The bottom deck of an underwater vehicle is a 48 mm thick slab of rigid foam. Thruster stands, frame tabs and trim weights are screwed to its top face, often removed, and the foam itself holds no thread. Design the threaded anchor.

- M6 screws from above, reaching up to 17 mm below the deck's top face.
- The screwed-on part must seat on the anchor, level with the deck's top, so that tightening doesn't crush foam.
- Upward pull: 200 N, from a thruster's 80 N acting 100 mm above the deck on screws 43 mm apart.
- The deck is drilled to suit. Its underside stands 12 mm above the ground.
- Permanently in sea water.
- Each vehicle uses 20, so weight counts. 400 a year.

A short insert would pull on glue and a little foam. This bush runs right through the deck and ends in a flange below, so a pull presses on the foam from underneath. The flange is 24 mm across and 3 mm thick round a 12 mm body: 200 N / 339 mm² = 0.6 MPa on the foam. It leaves 9 mm to the ground.

The bush is round, so it is glued into a 12.2 mm hole. The glue keeps it from turning with its screw, and from dropping out when there is none. At a shear of only 1 MPa, the body's 1810 mm² hold 11 N m; a stainless M6 screw is tightened with about 7.

The body is 48 mm long, level with the deck's top, so the fitted part bears on steel. The M6 thread is 19 mm deep for screws that reach 17.

Below the thread the bush carries only the pull, so a 9 mm hole, 24 mm deep, is drilled from the flange end. It saves about 13 g, or a quarter of a kilogram over twenty. The 1.5 mm wall left there sees 4 MPa. The two drill points stop 0.8 mm apart.

It is turned from 316 bar for sea water and a thread that is used often. Stainless screws would gall in it dry, so they go in with fresh thread lock each time, which also lubricates them.

The model, in FreeCAD:

```python
"""Deck bush. z = 0 is the deck's underside, 12 above the ground; the thread opens at the deck's top, z = 48."""

from math import radians, tan
import FreeCAD as App
import Part
from FreeCAD import Vector

DECK_Z = 12
DECK_TOP = 60
BUSH_D, BUSH_FLANGE, BUSH_LIP, BUSH_TAP, BUSH_HOLLOW, BUSH_HOLLOW_L = 12, 24, 3, 19, 9, 24  # M6 bushes through the deck
COARSE = {3: 0.5, 4: 0.7, 5: 0.8, 6: 1, 8: 1.25, 10: 1.5}


def half_section(*corners):
    """The section of a turned piece, from corners (diameter, z)."""
    points = [Vector(d / 2, 0, z) for d, z in corners]
    return Part.Face(Part.makePolygon(points + points[:1]))


def revolve(section):
    return section.revolve(Vector(0, 0, 0), Vector(0, 0, 1), 360)


def hole(place, d, deep):
    """A drilled hole that enters at place and runs along its -z."""
    tip = deep + d / 2 / tan(radians(59))
    section = half_section((0, 0), (d, 0), (d, -deep), (0, -tip))
    return revolve(section).transformed(place.toMatrix())


def tapped(place, d, deep):
    """A blind thread, with its core drilled three pitches deeper."""
    p = COARSE[d]
    core, end = d - p, deep + 3 * p
    section = half_section((0, 0), (d, 0), (d, -deep), (core, -deep), (core, -end), (0, -end - core / 2 / tan(radians(59))))
    return revolve(section).transformed(place.toMatrix())


FLIP = App.Rotation(Vector(1, 0, 0), 180)
BUSH_L = DECK_TOP - DECK_Z


def bush_section():
    return half_section(
        (0, -BUSH_LIP),
        (BUSH_FLANGE - 2 * 0.5, -BUSH_LIP),
        (BUSH_FLANGE, -BUSH_LIP + 0.5),
        (BUSH_FLANGE, 0),
        (BUSH_D, 0),
        (BUSH_D, BUSH_L - 0.6),
        (BUSH_D - 2 * 0.6, BUSH_L),
        (0, BUSH_L),
    )


part = revolve(bush_section())
part = part.cut(tapped(App.Placement(Vector(0, 0, BUSH_L), App.Rotation()), 6, BUSH_TAP))
part = part.cut(hole(App.Placement(Vector(0, 0, -BUSH_LIP), FLIP), BUSH_HOLLOW, BUSH_HOLLOW_L))

result = part.removeSplitter()
Part.show(result)
```
